A small tracked robot has a round service opening, 46 mm wide, in its milled aluminium lid. This part closes it.

- It lies on the flat deck around the opening. Positions count from the opening's centre.
- An O-ring, 52 x 1.5 mm, lies in a groove in the deck, 1.15 mm deep, and must be pressed down all round.
- Eight M2 threads, 3.7 mm deep, stand at (±17.3, ±30.6) and (±30.6, ±17.3) mm.
- The deck lies between two shoulders, 91 mm apart and about 5 mm high. Nothing may stand above them.
- Outdoor use, IP65, with knocks and hand contact.
- 150 a year.

The job is to hold an O-ring down with eight small screws, so a flat plate is enough. I mill it from 6061, 68 mm square and 2 mm thick, with corners of 15 mm radius.

The ring stands 0.35 mm proud of its groove, and the plain underside squeezes it by that much. All eight screws lie outside the ring, so their holes need no seals.

Countersunk M2 heads keep the top smooth. Their sinks are 4.6 mm wide and 1.1 mm deep, which leaves 0.9 mm of straight hole below. At 68 mm the plate keeps 1.1 mm of metal between each sink and the nearest edge. A 0.5 mm chamfer takes the sharpness off the upper rim and still leaves 0.6 mm beside the sinks. At 2 mm high, the plate stays well below the shoulders.

CAD program (FreeCAD, mm):

```python
"""Hatch."""

import FreeCAD as App
import Part
from FreeCAD import Vector

CLEAR = {2: 2.4, 2.5: 2.9, 3: 3.4, 4: 4.5, 5: 5.5}
HATCH_W = 68
HATCH_R = 15
HATCH_T = 2
HATCH_CHAMFER = 0.5
HATCH_SCREWS = [(a * u, b * v) for u, v in ((17.3, 30.6), (30.6, 17.3)) for a in (-1, 1) for b in (-1, 1)]


def at_height(points, z):
    return [Vector(u, v, z) for u, v in points]


def bore(shape, places, d, depth):
    return shape.cut([Part.makeCylinder(d / 2, depth, p - Vector(0, 0, depth)) for p in places])


def chamfered(shape, places, d, size):
    """A 90 degree mouth on a hole."""
    return shape.cut([Part.makeCone(d / 2, d / 2 + size, size, p - Vector(0, 0, size)) for p in places])


def sink_d(d):
    return round(2.24 * d + 0.1, 1)  # ISO 10642


def countersunk(shape, places, d, depth):
    shape = bore(shape, places, CLEAR[d], depth)
    return chamfered(shape, places, CLEAR[d], (sink_d(d) - CLEAR[d]) / 2)


hatch = Part.makeBox(HATCH_W, HATCH_W, HATCH_T, Vector(-HATCH_W / 2, -HATCH_W / 2, 0))
corners = [e for e in hatch.Edges if abs(e.CenterOfMass.z - HATCH_T / 2) < 0.01]
hatch = hatch.makeFillet(HATCH_R, corners)
rim = [e for e in hatch.Edges if e.CenterOfMass.z > HATCH_T - 0.01]
hatch = hatch.makeChamfer(HATCH_CHAMFER, rim)
hatch = countersunk(hatch, at_height(HATCH_SCREWS, HATCH_T), 2, HATCH_T)

result = hatch
Part.show(result)
```
